- Reduces the shaking of one head of a diaphragm pump that turns at 1,400 rpm and stands on a laboratory bench.
- Parts turning with the crank amount to about 210 g at 3.5 mm from the shaft's axis. About 190 g more rises and falls. All of the first and some of the second should be offset.
- Datum: the end face of the crank's eccentric, which this part bears on. From there the 14 mm shaft runs on for 6 mm, then steps down to an M10 thread that ends at 23.
- The 5 mm wide key stands 9 from the axis, on the side of the eccentric's throw.
- A 20 mm washer, 2 thick, and a lock nut 11.4 high clamp the stack through this part.
- Room: 40 mm radius round the shaft.
- Yearly need: 6,000.

This is a flat weight, so it is laser cut from 7.94 mm S235 plate, tumbled and zinc plated.

- **Shape:** a half disc of 30 mm radius lies opposite the key, and so opposite the throw. A hub of 16 mm radius surrounds the shaft and carries the washer.
- **Balance:** the half disc gives 2/3 x (30³ - 16³) x 7.94 x 0.00785 = 950 g mm. The turning parts need 210 x 3.5 = 735. The other 215 offsets about 61 g, a third of what rises and falls. Offsetting all of that would only turn the shaking sideways.
- **Thickness:** the shaft steps down after 6 mm, so a thinner plate than that would let the washer seat on the step and leave the eccentric loose. With washer and nut the stack takes 21.3 of the 23 mm.
- **Bore:** 14.2 mm, with a 5.2 mm keyway, slides on easily. The key sets the angle, so the weight can't be fitted the wrong way round.

The part in FreeCAD (millimetres):

```python
"""Counterweight."""

import math

import FreeCAD as App
import Part
from FreeCAD import Vector

shaft_d = 14
key_w = 5
key_top = 9.3
weight_r, weight_hub_r, weight_t = 30, 16, 7.94
fillet_r = 3
clearance = 0.1


def keyed_bore():
    r = shaft_d / 2 + clearance
    w = key_w + 2 * clearance
    bore = Part.makeCylinder(r, weight_t)
    key = Part.makeBox(key_top + clearance, w, weight_t, Vector(0, -w / 2, 0))
    return bore.fuse(key).removeSplitter()


def arc(a, b, c):
    return Part.Arc(a, b, c).toShape()


def flip(v):
    return Vector(v.x, -v.y, v.z)


# fillet centres at the rim and at the hub, upper half
rim_c = Vector(-fillet_r, math.sqrt((weight_r - fillet_r) ** 2 - fillet_r**2), 0)
hub_c = Vector(fillet_r, math.sqrt((weight_hub_r + fillet_r) ** 2 - fillet_r**2), 0)
diagonal = Vector(1, 1, 0) * (fillet_r / math.sqrt(2))

rim_end = rim_c * (weight_r / (weight_r - fillet_r))
rim_mid = rim_c + diagonal
rim_start = Vector(0, rim_c.y, 0)
hub_start = Vector(0, hub_c.y, 0)
hub_mid = hub_c - diagonal
hub_end = hub_c * (weight_hub_r / (weight_hub_r + fillet_r))

profile = Part.Wire([
    arc(flip(rim_end), Vector(-weight_r, 0, 0), rim_end),
    arc(rim_end, rim_mid, rim_start),
    Part.makeLine(rim_start, hub_start),
    arc(hub_start, hub_mid, hub_end),
    arc(hub_end, Vector(weight_hub_r, 0, 0), flip(hub_end)),
    arc(flip(hub_end), flip(hub_mid), flip(hub_start)),
    Part.makeLine(flip(hub_start), flip(rim_start)),
    arc(flip(rim_start), flip(rim_mid), flip(rim_end)),
])
weight = Part.Face(profile).extrude(Vector(0, 0, weight_t))

result = weight.cut(keyed_bore())
Part.show(result)
```
